A gold-plated trim runs along each armrest of a luxury massage chair. Two soldered joints show on its face, and a decorative insert is wanted that hides them and adds a warmer surface.

Positions are from the trim's centre, x along it and y up.
- Trim: flat, 540 × 48 mm, with ends rounded to 23.5 mm radius.
- Solder joints: 6 mm across, at x = −170 and +150, y = 0, flush or slightly sunk.
- Push button: 22 mm flange at x = +238, y = 0; fingers need room round it.
- Part of the trim must stay visible below.
- Hands and sleeves rub on it; it gets wiped.
- The two trims of a chair are mirror images, and one part should fit both. 400 a year.

Walnut gives the contrast with gold, and at 5 mm thick it is stiff enough to rout, lacquer and glue as one strip.

It runs from x = −246, where the trim's upper edge becomes straight, to +224. That leaves about 7.5 mm to the button's flange. In height it goes from −9 to +23 mm. Both solder joints are covered with 6 mm to spare below, 1 mm of gold shows above, and a 15 mm band of gold stays below.

The lower corners have a 24 mm radius, so the cutter sweeps round them and no sharp point is left to catch a sleeve. The upper ones have 2 mm. The outer face stands 5 mm proud of the trim, where a square edge would catch sleeves and soon lose its lacquer. The edges round both faces are therefore rounded to 1 mm before the strip is lacquered.

Both faces are flat and alike. Turned over, the same piece fits the opposite trim, so both faces are lacquered.

CAD program (build123d, mm):

```python
"""Arm inlay."""

import math
from build123d import *

TRIM = (540, 48, 3)
BUTTON_AT = 238
Z = Vector(0, 0, 1)


def outline(corners, grow=0):
    """A flat face through corners (x, y, radius), grown all round."""
    if sum(a[0] * b[1] - a[1] * b[0] for a, b in zip(corners, corners[1:] + corners[:1])) < 0:
        corners = corners[::-1]
    points = [Vector(c[0], c[1]) for c in corners]
    edges, ends = [], []
    for k, corner in enumerate(corners):
        into, out = (points[k] - points[k - 1]).normalized(), (points[(k + 1) % len(points)] - points[k]).normalized()
        turn = math.atan2(into.cross(out).Z, into.dot(out))
        tip = points[k] + (into + out).cross(Z) * (grow / (1 + into.dot(out)))
        radius = corner[2] + grow * math.copysign(1, turn) if corner[2:] else 0
        reach = radius * abs(math.tan(turn / 2))
        ends.append((tip - into * reach, tip + out * reach))
        if radius:
            edges.append(Edge.make_tangent_arc(ends[-1][0], into, ends[-1][1]))
    edges += [Edge.make_line(a[1], b[0]) for a, b in zip(ends, ends[1:] + ends[:1])]
    return Face(Wire(edges))


def flat(corners, thick, holes=(), windows=(), grow=0):
    """A piece cut from sheet, with holes (x, y, d)."""
    with BuildPart() as part:
        with BuildSketch():
            add(outline(corners, grow))
            for window in windows:
                add(outline(window), mode=Mode.SUBTRACT)
            for x, y, d in holes:
                with Locations((x, y)):
                    Circle(d / 2, mode=Mode.SUBTRACT)
        extrude(amount=thick)
    return part.part


long, wide, _ = TRIM

with BuildPart() as inlay:
    add(flat([(-long / 2 + 24, wide / 2 - 1, 2), (-long / 2 + 30, -9, 24), (BUTTON_AT - 20, -9, 24), (BUTTON_AT - 14, wide / 2 - 1, 2)], 5))
    fillet(inlay.edges().group_by(Axis.Z)[0] + inlay.edges().group_by(Axis.Z)[-1], 1)  # round both faces, as either may lie outward

result = inlay.part
```
